The coil former of a contactor magnet carries 8,800 turns of wire, 0.125 mm over the enamel, under 0.3 mm of tape. With z from the case's back, it rests on the core's yoke at z 13 and surrounds two legs of 15 x 10 mm: a fixed one up to z 24.3, and a moving one that comes in from the front with about 0.3 mm of side play. The core's outer legs stand 16 mm from the centre. A return spring, 21 mm in diameter, stands on the former at z 34. Two brass terminals, 1.2 mm thick, lie at z 37.6 and x ±14.9, with pairs of 2.2 mm holes 16 and 21.5 mm from the centre: both terminals at the upper end, the right one also at the lower. They must stay insulated from spring and armature. At the upper end, 35 mm from the centre, the former also closes the case between the base, at z 30.3, and the coil terminals' guard, at z 44.7. Rubber cushions under the core press the former forward against the housing, which meets it at z 39, 23.8 to 25.5 mm from the centre at both ends. V-0 material is required, 200,000 times a year.

Wire at 380 V, soldered ends and a moving leg inside call for a stiff, stable insulator: PBT-GF30 V0, injection moulded.

The turns need 8,800 x 0.125² = 138 mm². The space between the flanges is 18.3 x 7.9 mm, or 145 mm², so winding must be neat. The flanges measure 34.8 x 29.8 mm and clear the outer legs by 1.1 mm.

The bore is 15.6 x 10.6 mm at the fixed leg, and 16.2 x 11.2 mm in front, where the moving leg must not rub. The two halves of the mould's core meet midway. That leaves the tube 0.9 mm thick at its thinnest.

A groove 0.7 mm deep takes the wire's start down to the tube, clear of the layers. Pegs of 2 mm pass the terminals and are headed over them with heat. A low ring centres the spring, and 1 mm rails stand between the terminals and the moving parts. Toward their ends the rails are cut down to z 39, where the housing bears on them, and at the upper end a 1.2 mm wall joins them and closes the case.

CAD program (build123d, mm):

```python
"""Bobbin."""

from build123d import *

DRAFT = 0.5
PLAY = 0.2
THIN = 1.2
TOP = 35
PITCH, BOTH = 10.6, (1, -1)
POLES = [(k - 1.5) * PITCH for k in range(4)]
SHEET = 1.21
STACK = 15
YOKE = 5.5
MID_LEG = 10
CORE_Z = 7.5
CORE_H = 17
ARMATURE_H = 21
STROKE = 5
BEAM_Z = CORE_Z + CORE_H + STROKE + ARMATURE_H
DECK = 30.5
SEAM = 39
SHELF, BARRIER_Z = SEAM - PLAY - SHEET, 42
END_Y = 29.2
COIL_SCREWS = [(POLES[0], END_Y), (POLES[3], END_Y), (POLES[3], -END_Y)]
BORE_W, BORE_H, BUILD, WRAP_T, DECK_T = STACK + 1.2, MID_LEG + 1.2, 7.9, 0.3, 1.5
TUBE_W, TUBE_H, TUBE_R = BORE_W + 1.8, BORE_H + 1.8, 1
FLANGE_W, FLANGE_H = [side + 2 * (BUILD + WRAP_T + PLAY) for side in (TUBE_W, TUBE_H)]
COIL_Z, COIL_TOP, LEAD_IN = CORE_Z + YOKE + THIN, 32.5, 0.7
FLAG_W, FLANGE_Z = 23.8, COIL_TOP + DECK_T
PEG_D, PEG_L, PEG_HOLE, PEG_HEAD, PEG_Y = 2, 4.35, 2.2, 3.4, (16, 21.5)
BAR_X = 14.9
ROOM_Y = 23.8
LEDGE_Y = 25.5
LUG_Z = 44.3
RETURN_SPRING = (0.85, 21, 2, 19.3, BEAM_Z - YOKE - FLANGE_Z)
CUT = Mode.SUBTRACT
MIDDLE = [(0, 0)]


def drafted(w, h, length, r=0, taper=DRAFT):
    """A prism along z that narrows away from its foot; round if h is None."""
    with BuildPart(mode=Mode.PRIVATE) as prism:
        with BuildSketch():
            Circle(w / 2) if h is None else RectangleRounded(w, h, r) if r else Rectangle(w, h)
        extrude(amount=length)
        if taper:
            draft(prism.faces().filter_by(Axis.Z, reverse=True), Plane.XY, taper)
    return prism.part


def boss(spots, w, h, z0, z1, mode=Mode.ADD, r=0, taper=DRAFT):
    """A boss or pocket of w x h at each spot, drafted from z0 to z1."""
    prism = drafted(w, h, abs(z1 - z0), r, taper)
    with Locations(*[(x, y, z0) for x, y in spots]):
        add(prism, rotation=(180 * (z1 < z0), 0, 0), mode=mode)


staked = True

arm_y, rail_y, posts = ROOM_Y - 0.3, LEDGE_Y - 0.3, [(x / POLES[3] * BAR_X, y / END_Y) for x, y in COIL_SCREWS]
pegs, back = [(x, s * y) for x, s in posts for y in PEG_Y], COIL_Z - THIN
with BuildPart() as bobbin:
    # A frame with its end between base and guard
    boss([(0, (TOP - rail_y) / 2)], FLAG_W, TOP + rail_y, COIL_TOP, LUG_Z, r=0.4)
    boss(MIDDLE, FLAG_W - 2, 2 * (TOP - THIN), LUG_Z, COIL_TOP, CUT)
    with BuildSketch(Plane.XZ.offset(-TOP)):
        with Locations((0, (DECK + COIL_TOP) / 2)):
            Trapezoid(FLAG_W - 0.8, COIL_TOP - DECK, 75, rotation=180)
    extrude(amount=THIN)
    # Its two rails part the terminals from spring and armature; the cushions press their ends against the housing
    boss(MIDDLE, FLAG_W + 1, 2 * (TOP - 2), LUG_Z, BARRIER_Z, CUT)
    boss([(0, s * (TOP - 7)) for s in BOTH], FLAG_W + 1, 10, LUG_Z, SEAM, CUT)
    # Tube and flanges
    boss(MIDDLE, TUBE_W, TUBE_H, COIL_Z, COIL_TOP, r=TUBE_R, taper=0)
    for z0, z1 in (COIL_Z, back), (COIL_TOP, FLANGE_Z):
        boss(MIDDLE, FLANGE_W, FLANGE_H, z0, z1, r=BUILD, taper=0)
    # Arms with posts and pegs for the terminals, and a seat for the return spring
    arm = (FLANGE_W - FLAG_W) / 2 + THIN
    boss([(s * (FLANGE_W - arm) / 2, 0) for s in BOTH], arm, 2 * arm_y, COIL_TOP, FLANGE_Z, taper=0)
    boss([(x, s * sum(PEG_Y) / 2) for x, s in posts], 3, 8.8, FLANGE_Z, SHELF, r=0.5)
    if staked:
        boss(pegs, PEG_HOLE, None, SHELF, SHELF + SHEET, taper=0)
        boss(pegs, PEG_HEAD, None, SHELF + SHEET, SHELF + SHEET + PEG_D / 2, taper=0)
    else:
        boss(pegs, PEG_D, None, SHELF, SHELF + PEG_L, taper=0)
    with BuildSketch(Plane.XY.offset(FLANGE_Z)):
        Circle(RETURN_SPRING[1] / 2 + THIN)
        Circle(RETURN_SPRING[1] / 2 + PLAY, mode=CUT)
    extrude(amount=DECK_T)
    # A notch for each lead, and a groove that takes the start down to the tube, clear of the layers
    boss([(s * FLANGE_W / 2, 0) for s in BOTH], 6, 2.4, COIL_TOP, FLANGE_Z, CUT, r=1, taper=0)
    boss([(-(FLANGE_W + TUBE_W) / 4, 0)], (FLANGE_W - TUBE_W) / 2, THIN, COIL_TOP, COIL_TOP + LEAD_IN, CUT, taper=0)
    # The bore fits the fixed core, and is wider where the armature runs
    for z, less in (back, 3 * PLAY), (FLANGE_Z, 0):
        boss(MIDDLE, BORE_W - less, BORE_H - less, z, (back + FLANGE_Z) / 2, CUT)

result = bobbin.part
```
